Two motors lie in a robot's forearm, in a room that is open below. Close it against dust. Datum: x from the forearm's middle, y rearward from the wrist axis, z up from the forearm's axis.

- Side walls at x = ±60.
- Front edge of the room: underside at z = 48, from y = 186 to 195. Rear edge: underside at z = 52, from y = 438.
- Four M4 threads facing down at z = 22: x = ±44, y = 208 and 410.
- Motors reach down to z = 26.
- A bought edge seal goes round the closing piece. It grips sheet of 1 to 2 mm and needs a 4 mm gap to the casting.
- Four motor leads leave at the rear middle, lowest edge at z = 32, in a slit grommet for a 22 mm notch.
- Removable from below without unplugging the leads.
- 400 a year; low mass.

The opening has a floor and two short ends, so one strip of sheet with two bends closes it. The seal fills the long sides and no corners need welding.

Aluminium 5052-H32 of 1.5 mm suits the seal's grip and bends at an inside radius of 1.5 mm. The tray carries only itself and its rubber.

It is 112 mm wide, which leaves the seal its 4 mm on each side. The front wall ends at z = 44 and the rear wall at z = 48, again 4 mm below the casting. The floor's upper face lies on the threads' seats at z = 22, so the motors clear it by 4 mm.

The 22 mm notch in the rear wall is open at the top. The tray slides up onto the grommet while the leads stay plugged in. Its floor at z = 29.5 leaves rubber below the lowest lead. Four 4.5 mm holes take the screws.

The part in CadQuery (millimetres):

```python
"""Motor tray. Here x runs rearward, y up and z across the forearm: the brief's y, z and x, from the same origin."""

import cadquery as cq

CLEAR = {3: 3.4, 4: 4.5, 5: 5.5, 6: 6.6, 8: 9, 10: 11, 12: 13.5, 16: 18}
FORK_X = 60
BROW = [(220, 108), (186, 48)]  # the brief's y and z of the top and the foot of the slope above the room's front edge
TRAY_Z, TRAY_T, TRAY_W, TRAY_ROWS, TRAY_END, TRAY_SCREW_X = 22, 1.5, 112, (208, 410), 446, 44  # the tray closes the motor room
SHELF_Z = 52
GROMMET = (22, 8, 29.5)


def folded(path, t):
    """The section of a sheet that lies inside a U-shaped path in the xy plane, bent with an inside radius of t."""
    (rear, rear_top), (_, bottom), _, (front, front_top) = path
    return (
        cq.Workplane("XY", origin=(0, 0, -TRAY_W / 2))
        .moveTo(rear, rear_top)
        .lineTo(rear, bottom + 2 * t)
        .tangentArcPoint((-2 * t, -2 * t))
        .lineTo(front + 2 * t, bottom)
        .tangentArcPoint((-2 * t, 2 * t))
        .lineTo(front, front_top)
        .lineTo(front + t, front_top)
        .lineTo(front + t, bottom + 2 * t)
        .tangentArcPoint((t, -t))
        .lineTo(rear - 2 * t, bottom + t)
        .tangentArcPoint((t, t))
        .lineTo(rear - t, rear_top)
        .close()
    )


TRAY_SCREWS = [(x * TRAY_SCREW_X, y) for x in (1, -1) for y in TRAY_ROWS]


def tray_path(short):
    """Rear wall, floor and front wall; the walls end so far short of the casting."""
    return [(TRAY_END, SHELF_Z - short), (TRAY_END, TRAY_Z - TRAY_T), (BROW[1][0] + 5, TRAY_Z - TRAY_T), (BROW[1][0] + 5, BROW[1][1] - short)]


TRAY_PATH = tray_path(FORK_X - TRAY_W / 2)


def make_motor_tray():
    width, t, floor = GROMMET
    notch = cq.Workplane("XY").box(2 * t, SHELF_Z - floor, width).translate((TRAY_END, (floor + SHELF_Z) / 2, 0))
    screws = (
        cq.Workplane("ZX", origin=(0, TRAY_Z, 0))
        .pushPoints(TRAY_SCREWS)
        .circle(CLEAR[4] / 2)
        .extrude(-TRAY_T)
    )
    return folded(TRAY_PATH, TRAY_T).extrude(TRAY_W).cut(notch).cut(screws)


result = make_motor_tray()
```
